In a drone's camera gimbal, this bracket joins the roll motor to the pitch motor, whose axes cross at right angles. Datum: centre of the roll motor's output face, z = 0, with the bracket on the -z side.
- Pitch motor: its mounting face is the plane x = -49, centred at z = -62; the motor lies on the +x side.
- Both faces are 40 across, with a 7 mm hollow shaft and three M3 threads, 6 deep, on a 25 circle. One thread points to +x on the roll motor and to -z on the pitch motor.
- Towards the roll motor, the camera sweeps a 45 mm radius about the pitch axis, for x above -29.
- A thin harness leaves the roll motor's shaft and enters the pitch motor from behind; it must not chafe.
- Carried mass 0.34 kg, knocks of 5 g.
- 360 a year, outdoors, low cost.

Two faces at right angles can be had from one bent strip, which costs far less than an elbow milled from solid. It is laser-cut from 6 mm plate, bent once and drilled. 5052-H32 takes a 10 mm inside radius at this thickness, where 6061-T6 would be likely to crack.

Stiffness sets the thickness more than strength does. A 5 g knock gives 17 N x 59 mm / 138 mm³ = 7 MPa beside a harness hole. Six millimetres also suits M3 x 10 screws, which then reach 4 mm into threads 6 mm deep.

Each end is a 40 mm round pad that matches its motor, and a 30 mm wide bar joins them. The inner face stays 56 mm from the pitch axis, so the camera's sweep clears it by 11 mm.

Three 7 mm holes take bushes for the harness: one at each motor's shaft, and one at x = -28, where it changes sides to go round the bend.

The part in CadQuery (millimetres):

```python
"""Roll arm."""

import math
import cadquery as cq

M3_CLEAR = 3.4
GIMBAL_D = 40
GIMBAL_H = 20
GIMBAL_BORE = 7
GIMBAL_PCD = 25
CAMERA = (72, 52, 52)
CRADLE_T = 3
YOKE_T, YOKE_W, YOKE_BEND, YOKE_BLEND, YOKE_PASS = 6, 30, 10, 8, -28  # the harness changes sides through a hole at YOKE_PASS
ROLL_X = -82
PITCH_Y = CAMERA[1] / 2 + CRADLE_T + GIMBAL_H
ROLL_REACH = (PITCH_Y, -ROLL_X - GIMBAL_H)


def circle_of(radius, count, start=0):
    """Points evenly spaced on a circle."""
    return [(radius * math.cos(t), radius * math.sin(t)) for t in (math.radians(start + 360 * k / count) for k in range(count))]


GIMBAL_HOLES = circle_of(GIMBAL_PCD / 2, 3)


def yoke_foot(along, down):
    """Where a gimbal arm carries the next motor: z points into that motor."""
    return cq.Plane(origin=(-along, 0, -down), xDir=(0, 0, -1), normal=(1, 0, 0)).location


def elbow_leg(length, thickness, width):
    """One leg of a bent arm: a round pad at the origin, and a bar toward -x."""
    bar = cq.Workplane("XY").center(-length / 2, 0).rect(length, width).extrude(-thickness)
    # the inside corners, where the bar meets the pad
    corners = cq.selectors.BoxSelector((-GIMBAL_D / 2, -width, -thickness), (0, width, 0))
    return (
        cq.Workplane("XY")
        .circle(GIMBAL_D / 2)
        .extrude(-thickness)
        .union(bar)
        .edges("|Z")
        .edges(corners)
        .fillet(YOKE_BLEND)
        .faces(">Z")
        .workplane(origin=(0, 0, 0))
        .hole(GIMBAL_BORE)
        .pushPoints(GIMBAL_HOLES)
        .hole(M3_CLEAR)
    )


def elbow(along, down, thickness, width, radius):
    """A bent arm that hangs under one motor's rotor at z = 0, and carries a pad at right angles to it."""
    top = elbow_leg(along - radius, thickness, width)
    foot = elbow_leg(down - thickness - radius, thickness, width).val().moved(yoke_foot(along, down))
    outer = radius + thickness
    s = math.sqrt(0.5)
    bend = (
        cq.Workplane("XZ", origin=(radius - along, 0, -outer))
        .moveTo(-outer, 0)
        .threePointArc((-outer * s, outer * s), (0, outer))
        .lineTo(0, radius)
        .threePointArc((-radius * s, radius * s), (-radius, 0))
        .close()
        .extrude(width / 2, both=True)
    )
    return top.union(bend).union(cq.Workplane(obj=foot))


def yoke(along, down):
    harness = cq.Workplane("XY").center(YOKE_PASS, 0).circle(GIMBAL_BORE / 2).extrude(-YOKE_T)
    return elbow(along, down, YOKE_T, YOKE_W, YOKE_BEND).cut(harness)


result = yoke(*ROLL_REACH)
```
